- Isolates a small camera from propeller vibration, and holds its tilt by friction while letting a pilot turn it by hand.
- Datum: the tilt axis and the support plate's mid-plane.
- Support plate: a 6.4 mm hole through a 2 mm web, with a recess 8.8 mm wide and 1 mm deep on each face.
- A 4 mm metal bush passes through and turns with the camera. Its flange bears on the outer end.
- The camera's side and the bush's flange are always 5.8 mm apart. The camera's side is 2.8 mm from the mid-plane for a 20 mm camera, and 3.3 mm for a 19 mm one.
- Torque to hold: 0.02 N m, shared by two.
- Outdoors, hot and cold.
- 4,000 a year.

Silicone keeps its softness in heat and cold, and a piece this small is easily compression moulded. It is a grommet, buttoned into the hole: 8 mm flanges on both sides of a 2 mm waist.

Slip is meant to happen in the plate, not on the bush. So the 3.4 mm bore is stretched 0.6 mm by the bush, while the 6.5 mm waist has only 0.1 mm of squeeze in its seat before the bush swells it. The friction, and which face slips, have to be tested.

The length is 6 mm, 0.2 mm more than the space between camera and bush flange. A 20 mm camera squeezes the 2 mm inner flange by 10%. A 19 mm camera draws the bush in and squeezes the outer flange by 25% instead. Both ends are alike, so it cannot go in the wrong way round, and chamfers help it through the hole.

The model, in CadQuery:

```python
"""Damper. A grommet that is buttoned into the camera plate. The pivot bush swells it in its seat, where its friction keeps the tilt"""

import cadquery as cq

LEAD_IN = 0.3
CHEEK_T = 4
SEAT_D = 6.4
RECESS_DEPTH = 1
FLANGE_D, DAMPER_L = 8, 6  # a camera 20 wide squeezes the inner flanges 10%, one 19 wide the outer flanges 25%
DAMPER_SQUEEZE, DAMPER_GRIP = 0.1, 0.6  # on diameter: it turns stiffly in its seat, and holds fast on the bush
BUSH_D = 4
CHEEK_WEB = CHEEK_T - 2 * RECESS_DEPTH

bore, waist, rim = (BUSH_D - DAMPER_GRIP) / 2, (SEAT_D + DAMPER_SQUEEZE) / 2, FLANGE_D / 2
web, end = CHEEK_WEB / 2, DAMPER_L / 2
half = [(waist, web), (rim, web), (rim, end - 2 * LEAD_IN), (rim - 2 * LEAD_IN, end), (bore + LEAD_IN, end), (bore, end - LEAD_IN)]
damper = (
    cq.Workplane("XZ")
    .polyline(half + [(r, -z) for r, z in reversed(half)])
    .close()
    .revolve(360, (0, 0), (0, 1))
)

result = damper
```
